Two thin gears mesh behind a plate and must not climb out of each other's plane. We need a guard across the mesh. Datum: midpoint between the gear axes, on the plate's rear face.

The axes are 60 mm apart. Both gears have a 32.7 mm tip radius, and their rear faces run 5.1 mm behind the plate. Two 3.5 mm rivets pass through the plate 28 mm either side of the midpoint, square to the line of the axes. Each gear carries an arm on its rear face whose hub end reaches 14 mm from its axis. Keep within 12 mm behind the plate.

The gears push each other sideways only slightly. The guard should not rub in normal running. 20,000 a year, damp surroundings.

The guard only has to catch a gear that wanders, so a bent strip is enough: DC01, 1.52 mm thick, zinc-plated, made in a progressive die.

Its bridge stands 5.7 mm behind the plate and leaves 0.6 mm to the gears. The middle is 16 mm wide, to cover both gears at the mesh, and stays 8 mm from the arms' hub ends.

The legs are the tight place. Their inner faces are 41.6 mm apart, and away from the mesh line the gears swell toward them. The strap therefore narrows to 8 mm at the legs. There, 4 mm off the centre line, a gear reaches 19.9 mm and clears the leg by 0.9 mm.

Each foot is rounded to 11 mm about its 3.7 mm rivet hole. All bends are straight and parallel, which keeps the tool simple.

CAD program (CadQuery, mm):

```python
"""Bridge strap."""

import cadquery as cq

SHEET = 1.52
STRIP = 3.04
PLAY = 0.05
ROOM = 0.3
OVAL_DEEP = 5
BEAD_DEEP = 2
RIVET_HOLE = 3.7
STRAP_PITCH, STRAP_SPAN, STRAP_W, STRAP_MID, STRAP_FOOT, STRAP_R = 56, 41.6, 8, 16, 11, 0.8
STRAP_SIDE = [(18, STRAP_W / 2), (3, STRAP_MID / 2), (-3, STRAP_MID / 2), (-18, STRAP_W / 2)]
OVAL_Z = -OVAL_DEEP
DIMPLE_Z = -OVAL_DEEP - BEAD_DEEP
GEAR_Z = DIMPLE_Z - SHEET - PLAY
ARM_Z = GEAR_Z - STRIP
STRAP_H = OVAL_Z - SHEET - ARM_Z + 2 * ROOM


def strap_outline(pitch):
    return (
        cq.Workplane("XY")
        .rect(pitch, STRAP_W)
        .extrude(10, both=True)
        .polyline(STRAP_SIDE + [(-x, -y) for x, y in STRAP_SIDE])
        .close()
        .extrude(10, both=True)
        .pushPoints([(-pitch / 2, 0), (pitch / 2, 0)])
        .circle(STRAP_FOOT / 2)
        .extrude(10, both=True)
    )


leg, end = STRAP_SPAN / 2, STRAP_PITCH
top = [(-end, 0), (-leg, 0), (-leg, -STRAP_H), (leg, -STRAP_H), (leg, 0), (end, 0)]
under = [
    (end, -SHEET),
    (leg + SHEET, -SHEET),
    (leg + SHEET, -STRAP_H - SHEET),
    (-leg - SHEET, -STRAP_H - SHEET),
    (-leg - SHEET, -SHEET),
    (-end, -SHEET),
]

strap = cq.Workplane("XZ").polyline(top + under).close().extrude(STRAP_MID, both=True)

# outside of the bends
strap = (
    strap.edges("|Y")
    .filter(lambda e: abs(e.Center().x) < end - 1)
    .filter(lambda e: min(abs(e.Center().z), abs(e.Center().z + STRAP_H + SHEET)) < 1e-3)
    .fillet(STRAP_R + SHEET)
)

# inside of the bends
strap = (
    strap.edges("|Y")
    .filter(lambda e: abs(e.Center().x) < end - 1)
    .filter(lambda e: min(abs(e.Center().z + SHEET), abs(e.Center().z + STRAP_H)) < 1e-3)
    .fillet(STRAP_R)
)

result = (
    strap.intersect(strap_outline(STRAP_PITCH))
    .faces(">Z")
    .workplane(origin=(0, 0, 0))
    .rarray(STRAP_PITCH, 1, 2, 1)
    .hole(RIVET_HOLE)
)
```
